- A blunt end piece under the front of a robot's pelvis cover, between the thighs.
- Datum: the pelvis cover's flat underside, and a line of two screw holes in it, 20 mm each side of the middle.
- The cover is 3 mm thick there. Its flat is 56 mm wide and reaches 17 mm behind the screw line. The cover's front face is 10 mm ahead of the line.
- Screws: 2.9 × 9.5 mm tapping screws, driven down from inside the cover.
- Room: 60 mm each side of the middle and 47 mm down. The legs' forks and thigh plates sweep below that, with the thigh hanging and the hip rolled up to its full 20° inward.
- It gets knocks when the robot is lowered or sat down, and carries no other load.
- Painted with the other covers; 50 a year.

This is a small sculpted block that only takes knocks, so it is printed in PA12 and painted. A mould for 50 a year would cost more than the pieces.

It is 114 mm wide and 45 mm high. From up to 28 mm deep it tapers to 12 mm at the lower edge, with rounded corners. At 48 mm it would be 1 mm too high for its room: a hip rolled its full 20° inward would bring the thigh plate about 0.5 mm into the lower rear edge. At 45 mm the plate clears that edge by about 2.5 mm. The edges round its top and bottom faces are rounded to 2 mm. Without that they would be sharp to a hand or a chair, the upper front one at about 75°. Its front stands about 12.3 mm ahead of the screw line and so 2.3 mm proud of the cover.

I leave it solid. That costs about 110 g, but it needs no inner ribs, traps no powder, and gives the screws solid nylon to bite in. Two 2.3 mm pilot holes, 9 mm deep, take the tapping screws. After the 3 mm cover, 6.5 mm of thread bites.

The model, in build123d:

```python
"""Pelvis tab. Its origin is on the floor in the robot's middle plane, with z up and the front toward -y.

The cover's flat underside is at z = 879, and the line of the screws at y = -109.
"""

import math
from bisect import bisect
from functools import cache
from itertools import accumulate
from build123d import *

TAPPING_PILOT = 2.3
PELVIS_TAB = [(834, -48, 48, -96, -84, 4), (841, -55, 55, -104, -84, 5), (858, -57, 57, -116, -88, 5), (879, -57, 57, -122, -98, 5)]
UPRIGHT = Plane((0, 0, 0), (0, 0, 1), (0, 1, 0))  # rows of z, x, y
CUT = Mode.SUBTRACT


def oval(x, y0, y1, z0, z1, n):
    """A superellipse across X at x, as two splines."""
    y, z, edges = (y0 + y1) / 2, (z0 + z1) / 2, []
    for high in (z1 - z, z0 - z):
        turns = [k * math.pi / 400 for k in range(401)]
        fine = [Vector(x, y + (y1 - y) * math.copysign(abs(math.cos(t)) ** (2 / n), math.cos(t)), z + high * (abs(math.sin(t)) ** (2 / n) if 0 < k < 400 else 0)) for k, t in enumerate(turns)]
        run = [0, *accumulate((b - a).length for a, b in zip(fine, fine[1:]))]
        spots = [(bisect(run, s := run[-1] * k / 16) - 1, s) for k in range(1, 16)]
        points = [fine[0], *(fine[i] + (fine[i + 1] - fine[i]) * ((s - run[i]) / (run[i + 1] - run[i])) for i, s in spots), fine[-1]]
        ways = [Vector(0, 0, way * high).normalized() * (run[-1] / 16) for way in (1, -1)]
        edges.append(Edge.make_spline(points, ways, parameters=list(range(17)), scale=False))
    return Wire(edges)


def even(rows, count=14):
    """Rows at even steps, on curves that pass through the given ones and never overshoot them."""
    steps = [math.hypot(b[0] - a[0], max(abs(v - u) for u, v in zip(a[1:5], b[1:5]))) for a, b in zip(rows, rows[1:])]
    rates = [[(v - u) / h for u, v in zip(a, b)] for a, b, h in zip(rows, rows[1:], steps)]
    slopes = [rates[0], *([2 * p * q / (p + q) if p * q > 0 else 0 for p, q in zip(a, b)] for a, b in zip(rates, rates[1:])), rates[-1]]
    out, count = [], min(count + 6, 2 * len(rows) + 1)
    for i in range(count):
        s, k = i * sum(steps) / (count - 1), 0
        while k < len(steps) - 1 and s > steps[k]:
            s, k = s - steps[k], k + 1
        t, h = s / steps[k], steps[k]
        out.append([(1 + 2 * t) * (1 - t) ** 2 * a + t * (1 - t) ** 2 * h * p + t * t * (3 - 2 * t) * b + t * t * (t - 1) * h * q for a, b, p, q in zip(rows[k], rows[k + 1], slopes[k], slopes[k + 1])])
    return out


def inset(rows, wall):
    """The rows of the face that lies one wall further in."""
    out = []
    for k, row in enumerate(rows):
        a, b = rows[max(k - 1, 0)], rows[min(k + 1, len(rows) - 1)]
        leans = [math.atan2((b[i] - a[i]) * (1 if i % 2 else -1), b[0] - a[0]) for i in range(1, 5)]
        lean = sum(leans) / 4
        sides = [row[i] + wall * (1 if i % 2 else -1) * max((1 - math.sin(lean) * math.sin(t)) / math.cos(t), 0.2) for i, t in enumerate(leans, 1)]
        out.append([row[0] - wall * math.sin(lean), *sides, row[5]])
    return out


def form(rows, at=UPRIGHT, wall=0, shut=(False, False)):
    """A smooth solid through rows. With wall: the room inside it, which runs out of each end that isn't shut."""
    rows = even(rows)
    first, last = rows[0][0] + (wall if shut[0] else -9), rows[-1][0] - (wall if shut[1] else -9)
    if wall:
        rows = inset(rows, wall)
        for end, way, station in ((0, -1, first + 8), (-1, 1, last - 8)):
            if not shut[end] and way * (station - rows[end][0]) > 0:
                rows[end][0] = station
    solid = Solid.make_loft([at * oval(*row) for row in rows])
    return (solid & at.location * slab(x=(first, last))).solid() if wall and any(shut) else solid


def slab(x=(-2000, 2000), y=(-2000, 2000), z=(-2000, 2000)):
    return Solid.make_box(x[1] - x[0], y[1] - y[0], z[1] - z[0], Plane((x[0], y[0], z[0])))


def holes(spots, d, a, b, plane=Plane.XY, mode=CUT):
    """Round holes at spots of plane, from a to b along its normal."""
    with Locations(plane):
        with Locations(*[(x, y, (a + b) / 2) for x, y in spots]):
            Cylinder(d / 2, abs(b - a), mode=mode)


TAB_Z, TAB_SCREWS = PELVIS_TAB[-1][0], [(-20, -109), (20, -109)]


@cache
def make_pelvis_tab():
    with BuildPart() as part:
        add(form(PELVIS_TAB))
        fillet([edge for face in part.faces().filter_by(Axis.Z) for edge in face.edges()], 2)  # hands and chairs meet these rims
        holes(TAB_SCREWS, TAPPING_PILOT, TAB_Z - 9, TAB_Z)
    return part.part


result = make_pelvis_tab()
```
